The servo that turns the robot's head stands on four hexagon spacers above the shoulders. Between spacers and servo I need a seat.

The servo's output axis is the datum, y to the back. The spacers are 7 mm across the flats, with M4 threads upward at x ±18, y −26 and 3. The servo body covers x ±12.5 and y −34 to 11. Its underside has M3 threads, 6 mm deep, at x ±6, y −27 and 4. The camera's cable rises 19 mm behind the axis, so stay within 15 mm there.

The servo turns with up to 3 N m, and the nodding head above it tips the seat with as much. The head weighs 0.6 kg. It is dry and hidden under the collar. 40 a year.

Both hole patterns lie in one plane, so the seat is a flat plate. I cut it by laser from 4 mm aluminium 5052 and drill the eight holes afterwards. It needs only deburring, as nobody sees it.

At 4 mm the plate hardly bends. A tipping moment of 3 N m over spacers 29 apart puts about 52 N on each. The thickness also suits the servo's threads: a standard M3 × 8 from below passes the plate and enters 4 of the 6 mm.

The plate is 52 wide, which leaves 8 from each spacer's centre to the edge. Lengthwise it follows the servo body, 45 from −34 to 11, well clear of the camera's cable. The servo is screwed on first, from below. Then the M4 heads go in from above, 2 mm beside its body.

The part in FreeCAD (millimetres):

```python
"""Neck plate."""

import FreeCAD as App
import Part
from FreeCAD import Vector

NECK_T = 4
STAND_TOP, STAND_BOLTS = 1372, [(x, y) for x in (-18, 18) for y in (-26, 3)]
SERVO_BODY = (-12.5, 12.5, -34, 11)
SERVO_BOLTS = [(x, y) for x in (-6, 6) for y in (-27, 4)]
METRIC = {2: (0.4, 2.4, 3.8, 1.5), 3: (0.5, 3.4, 5.5, 2.5), 4: (0.7, 4.5, 7, 3), 5: (0.8, 5.5, 8.5, 4), 6: (1, 6.6, 10, 5), 8: (1.25, 9, 13, 6), 10: (1.5, 11, 16, 8)}
CLEAR = {size: row[1] for size, row in METRIC.items()}


def rounded(width, height, radius, start, end, at=(0, 0)):
    box = Part.makeBox(width, height, end - start, Vector(at[0] - width / 2, at[1] - height / 2, start))
    corners = [e for e in box.Edges if e.BoundBox.ZLength > (end - start) / 2]
    return box.makeFillet(radius, corners)


def drums(diameter, start, end, at):
    return [Part.makeCylinder(diameter / 2, end - start, Vector(x, y, start)) for x, y in at]


sheet = STAND_TOP - NECK_T, STAND_TOP
part = rounded(52, 45, 5, *sheet, at=(0, sum(SERVO_BODY[2:]) / 2))
part = part.cut(drums(CLEAR[4], *sheet, STAND_BOLTS))
part = part.cut(drums(CLEAR[3], *sheet, SERVO_BOLTS))

result = part
Part.show(result)
```
